This rod stands over the middle finger in a hand exoskeleton. It passes the finger's bending to a sensor at its lower end and carries a second rod at its upper end.

Datum: lower pivot, with x along the pivot, y along the rod and z away from the hand.

- Lower end: turns in a slot 3.9 mm wide with a radius of 4.2 mm. The slot's ends are set for a bar 3.5 mm deep.
- The lower shaft must turn with the rod. Its seat is 3.5 mm thick, with a flat 1.47 mm from the axis on the +y side.
- Upper pivot: parallel to the lower one, at y = 52, z = −3. It is a 2 mm pin, 8 mm long, which this part must hold.
- The next rod's eye is 4 mm wide and 4.6 mm across; its bar is 3.5 mm deep. It must be stopped at 115 degrees folded and 15 degrees back.
- Load: pivot friction, under 5 mN m.
- Fifty a year, worn indoors, as light as practical.

Friction alone hardly loads this rod: 5 N mm on a 3.5 mm square section, less its chamfers, is about 0.8 MPa. So the slot sets the section, not strength. The bar is 3.5 mm square with 0.6 mm chamfers, which are kinder to the wearer's other hand.

The lower hub is 8 mm across and as thick as the bar, with 0.2 mm of play on each side in its slot. Its D hole is broached 0.08 mm tight, so the shaft follows the rod without slip and the sensor reads true.

At the top the rod widens to a fork 8 mm across, the length of the pin. The slot is 4.4 mm wide for the 4 mm eye, which leaves cheeks of 1.8 mm. The pin is pressed into both through a 1.95 mm bore, reamed in line. The slot's floor is cut to meet the next rod at −115 and +15 degrees, so no separate stops are needed.

It is sintered in PA12: light, tough, and free of tooling.

The part in build123d (millimetres):

```python
"""Middle rod."""

import math
from collections import namedtuple
from build123d import *

ADD, CUT = Mode.ADD, Mode.SUBTRACT
LOW = (Align.CENTER, Align.CENTER, Align.MIN)
PLAY = 0.2  # beside printed hubs
ROOM = 0.15  # beside a hub or eye as it goes into its slot
LEAD_IN = 0.3
PIN_L = 8
PIN_TIGHT = 1.95
ELBOW = {"index": (-68, -100, 10), "middle": (-65, -115, 15), "ring": (-54, -115, 15), "little": (-66, -115, 15), "thumb": (-85, -105, 0)}
Steps = namedtuple("Steps", "bore journal seat flat stub_bore")  # the hub's seat passes through the journal's bore without touching it
LIGHT, STOUT = Steps(4.05, 4, 3.5, 1.47, 3), Steps(6.5, 6.44, 6, 2.75, 5.5)  # this rod takes the light shaft
STEPS = {"spread": LIGHT, "bend": LIGHT, "brake": LIGHT, "index": STOUT, "thumb": STOUT}
SHAFT_TIGHT = 0.08
HUB_T = 7
STOUT_HUB_T = 8.4
ROD_T = 3.5
ROD_CHAMFER = 0.6
ROD_HUB_R = 4
ROD_L = {"middle": 52, "ring": 49, "little": 38}
ELBOW_DROP, EAR_R, EYE_R, EYE_W = 3, 3.3, 2.3, 4
FORK_W = 6
HUB_L = {"spread": HUB_T, "bend": ROD_T, "brake": FORK_W, "index": STOUT_HUB_T, "thumb": STOUT_HUB_T}
X = Vector(1, 0, 0)
Y = Vector(0, 1, 0)


def polar(r, angle):
    return Vector(r * math.cos(math.radians(angle)), r * math.sin(math.radians(angle)))


def round_bar(at, along, d, length, mode=ADD):
    with Locations(Plane(origin=at, z_dir=along).location):
        Cylinder(d / 2, length, align=LOW, mode=mode)


def bore(holes):
    """Holes (mouth, way, diameter, depth, kind). Bearings and press fits have a lead-in and are reamed after printing; screw pilots stay as printed."""
    for at, along, d, depth, kind in holes:
        with Locations(Plane(origin=at, z_dir=along).location):
            Cylinder(d / 2, depth, align=LOW, mode=CUT)
            if kind != "pilot":
                Cone(d / 2 + LEAD_IN, d / 2, LEAD_IN, align=LOW, mode=CUT)


def d_hole(plane, kind):
    """Press fit for a shaft's flatted seat; the flat faces the plane's x."""
    seat, depth = STEPS[kind].seat, HUB_L[kind]
    with BuildSketch(plane) as hole:
        Circle((seat - SHAFT_TIGHT) / 2)
        with Locations((STEPS[kind].flat, 0)):
            Rectangle(seat, seat, align=(Align.MIN, Align.CENTER), mode=CUT)
    extrude(hole.sketch, amount=depth / 2, both=True, mode=CUT)
    with Locations(*[plane * Rot(turn, 0, 0) * Pos(0, 0, depth / 2 - LEAD_IN) for turn in (0, 180)]):
        Cone(seat / 2 + 0.1 - LEAD_IN, seat / 2 + 0.1, LEAD_IN, align=LOW, mode=CUT)


def swing_room(plane, hub_r, bar_t, low, high, width, reach=12):
    """The slot in which a hub turns; the bar meets its ends at the angles low and high, and the hub goes in midway between them."""
    first, last = polar(bar_t / 2, low - 90), polar(bar_t / 2, high + 90)
    fan = [polar(reach * 1.2, low + (high - low) * k / 4) for k in range(5)]
    with BuildSketch(plane) as room:
        Circle(hub_r + PLAY)
        Rectangle(reach, 2 * (hub_r + ROOM), rotation=(low + high) / 2, align=(Align.MIN, Align.CENTER))
        Polygon(first, first + polar(reach, low), *fan, last + polar(reach, high), last, align=None)
    extrude(room.sketch, amount=width / 2, both=True, mode=CUT)


def chamfered_bar(points, width, depth, edge):
    """A bar with chamfered edges through points (y, z); it starts along y."""
    with BuildLine() as path:
        Polyline(*[(0, p[0], p[1]) for p in map(tuple, points)])
    with BuildSketch(Plane.XZ) as section:
        Rectangle(width, depth)
        chamfer(section.vertices(), edge)
    sweep(section.sketch, path.line, transition=Transition.RIGHT)


def fork_holes(y, z):
    return [(Vector(PIN_L / 2, y, z), -X, PIN_TIGHT, PIN_L, "press")]


digit = "middle"

length = ROD_L[digit]
with BuildPart() as rod:
    chamfered_bar([(0, 0), (length, 0)], ROD_T, ROD_T, ROD_CHAMFER)
    round_bar((-ROD_T / 2, 0, 0), X, 2 * ROD_HUB_R, ROD_T)
    with BuildSketch(Plane.YZ):
        with Locations((length, -ELBOW_DROP)):
            Circle(EAR_R)
        with Locations((length - EAR_R, -ELBOW_DROP)):
            Rectangle(EAR_R + 1.5, ELBOW_DROP + ROD_T / 2, align=Align.MIN)
    extrude(amount=PIN_L / 2, both=True)
    chamfer([e for e in rod.edges() if abs(e.center().Z - ROD_T / 2) < 0.01 and e.center().Y > length - 2 and e.length > 4], ROD_CHAMFER)
    swing_room(Plane(origin=(0, length, -ELBOW_DROP), x_dir=Y, z_dir=X), EYE_R, ROD_T, *ELBOW[digit][1:], EYE_W + 2 * PLAY, reach=EAR_R + 1)
    d_hole(Plane.YZ, "bend")
    bore(fork_holes(length, -ELBOW_DROP))

result = rod.part
```
